Two small lamps shine from a toy robot's upper arm. This part covers them and should glitter like a cut gem. It must survive drops and a child's grip.

Places count from the shoulder axis, heights from the flat on which the part sits:
- The flat reaches from 14 mm ahead to 9.6 mm behind, and from 0.5 mm above to 39 mm below the axis. At the top a hood surrounds it with 0.2 mm to spare.
- The 3 mm lamps stand 2.4 mm high. The red one is 1 mm ahead and 13 mm down, the green one 6.2 mm ahead and 31 mm down.
- The arm's wall is 1.8 mm thick. It has a round hole of 2.5 mm, 3.5 mm ahead and 4.6 mm down, and a slot of 2.5 × 3.1 mm, 3 mm ahead and 24 mm down, whose length points at the hole.
- 100,000 are needed a year.

Clear, tough and glittering points to polycarbonate, moulded on polished steel. The lens is a hollow shell with a 1.2 mm wall, which thickens to 1.7 mm in the slope between its two steps.

It rises in two steps, 9.4 mm over the red lamp and 6.4 mm over the green one, so each colour gets its own field. Both leave room above lamps that stand 2.4 mm high. The sides lean inward, which suits a cut stone and lets the mould open. Small pyramids, 3.2 mm square and 0.8 mm high, cover the top: 13 on the upper step and 11 on the lower. They break up the light. None reaches past the edge of its step, where it would keep the mould from opening. So the upper step has no pyramid 1.4 mm behind the axis and 4.4 mm below it, where one would overhang the slanting edge by 0.8 mm. If the lower step's 11 sat 0.1 mm further back, one of them would overhang by 0.03 mm.

Two 2.4 mm pegs hang from the roof and reach through the arm's wall. One sits in the round hole and fixes the place; the other only fixes the angle, as its slot takes up any scatter in their distance. Both are loose by 0.06 mm or more, so glue in the hole and the slot holds the lens on the arm. Polycarbonate cracks at sharp corners, so the pegs' roots are rounded by 0.5 mm and the inside edges of the roof by 0.6 mm.

The part in CadQuery (millimetres):

```python
"""Left arm lens. The shoulder axis lies at x 0, z 153, and the flat at y -10.4; ahead is -x, and outward from the flat is -y."""

from math import atan2, cos, pi, sin, tan
import cadquery as cq

WALL = 1.8
PIN_DRAFT = 0.012  # 0.7 degrees, on the pegs
LENS_CORNER_R = 0.6
ROOT_R = 0.5
PEG_D = 2.4
LENS_T = 1.2
ARM_LENS = [(-9.2, 153.5), (0, 153.5), (9.6, 148), (9.2, 139), (3.8, 130), (3, 122.5), (-2, 116.5), (-10, 114), (-14, 118), (-11.4, 127), (-10, 140)]
ARM_LENS_SEAT = 10.4
ARM_LENS_H = (9.4, 6.4)
ARM_LENS_STEP = 132
ARM_LENS_PEGS = ((-3.5, 148.4), (-3, 129))


def outline(points, depth, grow=0.0):
    """A closed wire through clockwise corners (x, z) at a depth toward -y, moved outward by grow."""
    spots = [cq.Vector(x, z) for x, z in points]
    corners = []
    for k, spot in enumerate(spots):
        a, b = (spot - spots[k - 1]).normalized(), (spots[(k + 1) % len(spots)] - spot).normalized()
        spot = spot + cq.Vector(-a.y - b.y, a.x + b.x) * (grow / (1 + a.dot(b)))
        corners.append(cq.Vector(spot.x, -depth, spot.y))
    return cq.Wire.makePolygon(corners, close=True)


def arm_lens_form(grow=0.0):
    """A cut gem in two steps."""
    high, low = (ARM_LENS_SEAT + h + grow for h in ARM_LENS_H)
    tiers = [(ARM_LENS_SEAT + grow, 0), (ARM_LENS_SEAT + 4 + grow / 4, -0.3), (high, -2.2 - grow / 4)]
    gem = cq.Solid.makeLoft([outline(ARM_LENS, depth, inset + grow) for depth, inset in tiers], True)
    step = (
        cq.Workplane("YZ")
        .polyline([(-low, 100), (-low, ARM_LENS_STEP - grow), (-high - 1, ARM_LENS_STEP + 4 - grow), (-high - 1, 100)])
        .close()
        .extrude(30, both=True)
    )
    return cq.Workplane(obj=gem).cut(step)


def arm_lens_peg(spot, roof):
    """A peg with a lead-in, and a fillet where it meets the lens's roof."""
    tip, radius = ARM_LENS_SEAT - WALL, PEG_D / 2
    root = radius + PIN_DRAFT * (roof - tip)
    lean = atan2(root - radius, roof - tip - 0.4)
    reach = ROOT_R * tan((pi / 2 - lean) / 2)  # from the root's corner to the ends of its fillet
    return (
        cq.Workplane(cq.Plane(origin=(spot[0], 0, spot[1]), xDir=(1, 0, 0), normal=(0, 0, -1)))
        .moveTo(0, tip)
        .lineTo(radius - 0.4, tip)
        .lineTo(radius, tip + 0.4)
        .lineTo(root - reach * sin(lean), roof - reach * cos(lean))
        .tangentArcPoint((root + reach, roof), relative=False)
        .lineTo(root + ROOT_R, roof)
        .lineTo(root + ROOT_R, roof + 0.3)
        .lineTo(0, roof + 0.3)
        .close()
        .revolve(360, (0, 0), (0, 1))
    )


def make_left_arm_lens():
    # No pyramid overhangs the edge of its step, so that the mould can open
    prisms = [((-5.4 + 3.4 * i, 138.4 + 3.4 * j), 0) for i in range(4) for j in range(4) if (i, j) not in ((2, 3), (3, 3), (3, 0))] + [((-7.7 + 3.4 * i, 119.8 + 3.4 * j), 1) for i in range(3) for j in range(4) if (i, j) != (2, 0)]
    pyramid = cq.Workplane("XZ").rect(3.2, 3.2).workplane(offset=0.8).rect(0.64, 0.64).loft(ruled=True)

    lens = arm_lens_form()
    for (u, v), step in prisms:
        lens = lens.union(pyramid.translate((u, -ARM_LENS_SEAT - ARM_LENS_H[step], v)))

    hollow = (
        arm_lens_form(-LENS_T)
        .edges()
        .filter(lambda edge: -edge.Center().y > ARM_LENS_SEAT)
        .fillet(LENS_CORNER_R)
    )
    lens = lens.cut(hollow)

    for spot, h in zip(ARM_LENS_PEGS, ARM_LENS_H):
        lens = lens.union(arm_lens_peg(spot, ARM_LENS_SEAT + h - LENS_T))
    return lens


result = make_left_arm_lens()
```
